The tape track of a bench machine stands on a cabinet top of 2 mm steel, which is too soft alone. Please design the stiffening under it; 200 a year.

Datum: the middle of the cabinet's width, 175 mm in front of its rear face, x to the right, y to the rear. M5 x 16 screws come up from below at y 36.5 (x -65, -31, 101, 135) and y -131 (x -65, -31, 155.3, 189.3). Above the top there is up to 1.7 mm of shim, and each screw needs 8 mm of thread in the foot above that. M3 screws hang cable clamps from your part at (0, 50) and (-25, -74), and a plug bracket at (78, 49) and (117, 49). An earth stud is pressed into the cabinet top from below at (5, -80) and must stay reachable.

Walls stand at x -77 and 278 and y -148; press nuts begin at y 59. An operator may lean on the track with 100 N.

Screw length sets the thickness: 16 less 8 of thread, 1.7 of shim and 2 of sheet leaves 4.3 mm. I take 4 mm plate. Even if it only lies against the sheet, it adds 4³/2³ = 8 times the sheet's own stiffness. It also has room for eight turns of M3 thread, so no nuts are needed.

One plate of 280 x 196 mm reaches all eight M5 screws, with at least 10 mm from their centres to its edge, and stays inside the walls and nuts. The M5 holes are 6 mm, for the scatter of a welded cabinet. A window of 95 x 115 mm leaves the earth stud free and saves 0.34 kg.

S235 welds to the cabinet and is coated with it, with the threads masked. A flat laser-cut blank needs no tooling, and only the four M3 holes are tapped afterwards.

The part in FreeCAD (millimetres):

```python
"""High doubler."""

import FreeCAD as App
import Part
from FreeCAD import Vector

DOUBLER_T = 4
PLUG_BRACKET = (84, 43)
PLUG_BRACKET_HOLES = [(-6, 6), (33, 6)]
LEAD_CLAMPS = [(0, 42), (-25, -82)]
RAIL_IN = 9.5
RAIL_T = 12
RAIL_OUT = RAIL_IN + RAIL_T
XL_PITCH = 5.08
XL_TEETH = 24
XL_BELT_TEETH = 132
WIDTH_CENTRES = (XL_BELT_TEETH - XL_TEETH) / 2 * XL_PITCH
WIDTH_X = [-102, -102 + WIDTH_CENTRES]
GUIDE_X = [-48, 118]
STAND_T = 30
STAND_PITCH = 17
SUPPORT_T = 10
SUPPORT_Y = -126
MIDDLE_SUPPORT_SCREWS = [GUIDE_X[0] + d for d in (-STAND_PITCH, STAND_PITCH)]
CLIP_EYE = (0, 8, 3.8)
HIGH_DECK_SCREWS = ([(x + d, RAIL_OUT + STAND_T / 2) for x in GUIDE_X for d in (-STAND_PITCH, STAND_PITCH)]
                    + [(x, SUPPORT_Y - SUPPORT_T / 2) for x in (*MIDDLE_SUPPORT_SCREWS, WIDTH_X[1] - STAND_PITCH, WIDTH_X[1] + STAND_PITCH)])


def around(centre, spots):
    return [(centre[0] + x, centre[1] + y) for x, y in spots]


LEAD_CLAMP_SEATS = [(x, y + CLIP_EYE[1]) for x, y in LEAD_CLAMPS]
PLUG_BRACKET_SEATS = around(PLUG_BRACKET, PLUG_BRACKET_HOLES)
DOUBLER_THREADS = LEAD_CLAMP_SEATS + PLUG_BRACKET_SEATS


def rectangle(x0, x1, y0, y1, r, height):
    """A block on z = 0 with its upright edges rounded to r."""
    block = Part.makeBox(x1 - x0, y1 - y0, height, Vector(x0, y0, 0))
    return block.makeFillet(r, [e for e in block.Edges if e.BoundBox.ZLength > height / 2])


def drill(spots, d, depth):
    return [Part.makeCylinder(d / 2, depth, Vector(x, y, 0)) for x, y in spots]


plate = rectangle(-75, 205, -141, 55, 5, DOUBLER_T)
plate = plate.cut(rectangle(-10, 85, -105, 10, 10, DOUBLER_T))
plate = plate.cut(drill(HIGH_DECK_SCREWS, 6, DOUBLER_T) + drill(DOUBLER_THREADS, 3, DOUBLER_T))

result = plate
Part.show(result)
```
